This is the core of the rotor in a two-pole, 60 Hz induction motor that drives a coolant pump. It carries the magnetic field and passes the torque to the shaft.

- Stator: a stamped core with a 46 mm bore, 45 mm long, with 24 slots at 15°. The air gap is to be 0.3 mm.
- Shaft: a plain steel seat, 15.02 mm in diameter and 45 mm long, on the same axis. There is no keyway.
- Cage: aluminium, die-cast through the core after it is made. It needs 18 bars of about 22 mm² each. A ring on each end face, from radius 10 to 22.4 mm, joins them.
- Torque: 0.27 N·m at 3,400 rpm, and up to 2.2 N·m at starting. It must start smoothly from any position.
- The air round the motor is damp.
- Yearly need: 6,000.

The field alternates in this iron, so a solid core would heat up with eddy currents. I stack 90 stampings of 0.5 mm electrical steel.

The 18 slots leave parallel teeth 3 mm wide, so no tooth has a neck that chokes the field. The slots stop 7.5 mm from the bore, because a two-pole field has to cross the core on both sides of the shaft. Outside, 0.5 mm of steel closes each slot and holds the molten aluminium in.

The stack is twisted by 15°, one stator slot, so no bar lines up with a slot mouth along its whole length, which smooths the start.

After casting, the outside is ground to 45.4 mm and the bore to 15 mm in one holding, which keeps the gap even. Paint keeps rust off. The 0.02 mm press fit drives without a key: 2.2 N·m at 7.5 mm radius is only 293 N, spread over about 2,000 mm² of seat.

The part in FreeCAD (millimetres):

```python
"""Rotor core."""

from math import radians, sin, cos
import FreeCAD as App
import Part
from FreeCAD import Vector

STACK_H = 45
STATOR_BORE = 46
AIR_GAP = 0.3
SLOTS = 24
TOOTH_W = 2.5
BARS, BAR_CENTRES, ROTOR_TOOTH_W, SKEW = 18, (16.4, 20.2), 3, 15
ROTOR_BORE = 15
ROTOR_D = STATOR_BORE - 2 * AIR_GAP


def slot_radius(x, count=SLOTS, tooth=TOOTH_W):
    """The radius of the circle at x that touches both flanks of a slot between parallel teeth."""
    return x * sin(radians(180 / count)) - tooth / 2


def pear(inner, outer, count, tooth):
    """The room between two parallel teeth, closed by arcs about x = inner and x = outer."""
    half = radians(180 / count)
    r_outer = slot_radius(outer, count, tooth)
    r_inner = slot_radius(inner, count, tooth)
    x_outer, y_outer = outer - r_outer * sin(half), r_outer * cos(half)
    x_inner, y_inner = inner - r_inner * sin(half), r_inner * cos(half)
    wide = Part.Arc(Vector(x_outer, -y_outer, 0), Vector(outer + r_outer, 0, 0), Vector(x_outer, y_outer, 0))
    narrow = Part.Arc(Vector(x_inner, y_inner, 0), Vector(inner - r_inner, 0, 0), Vector(x_inner, -y_inner, 0))
    return Part.Wire([
        wide.toShape(),
        Part.makeLine(Vector(x_outer, y_outer, 0), Vector(x_inner, y_inner, 0)),
        narrow.toShape(),
        Part.makeLine(Vector(x_inner, -y_inner, 0), Vector(x_outer, -y_outer, 0)),
    ])


def rotor_bars():
    spine = Part.Wire([Part.makeLine(Vector(0, 0, 0), Vector(0, 0, STACK_H))])
    helix = Part.makeHelix(360 / SKEW * STACK_H, STACK_H, 1)
    sweep = Part.BRepOffsetAPI.MakePipeShell(spine)
    sweep.setAuxiliarySpine(helix, False, 0)
    sweep.add(pear(*BAR_CENTRES, BARS, ROTOR_TOOTH_W))
    sweep.build()
    sweep.makeSolid()
    bar = sweep.shape()
    return [bar.rotated(Vector(0, 0, 0), Vector(0, 0, 1), 360 / BARS * k) for k in range(BARS)]


stock = 0

core = Part.makeCylinder(ROTOR_D / 2 + stock, STACK_H)
core = core.cut(Part.makeCylinder(ROTOR_BORE / 2 - stock, STACK_H + 2, Vector(0, 0, -1)))
core = core.cut(rotor_bars())

result = core
Part.show(result)
```
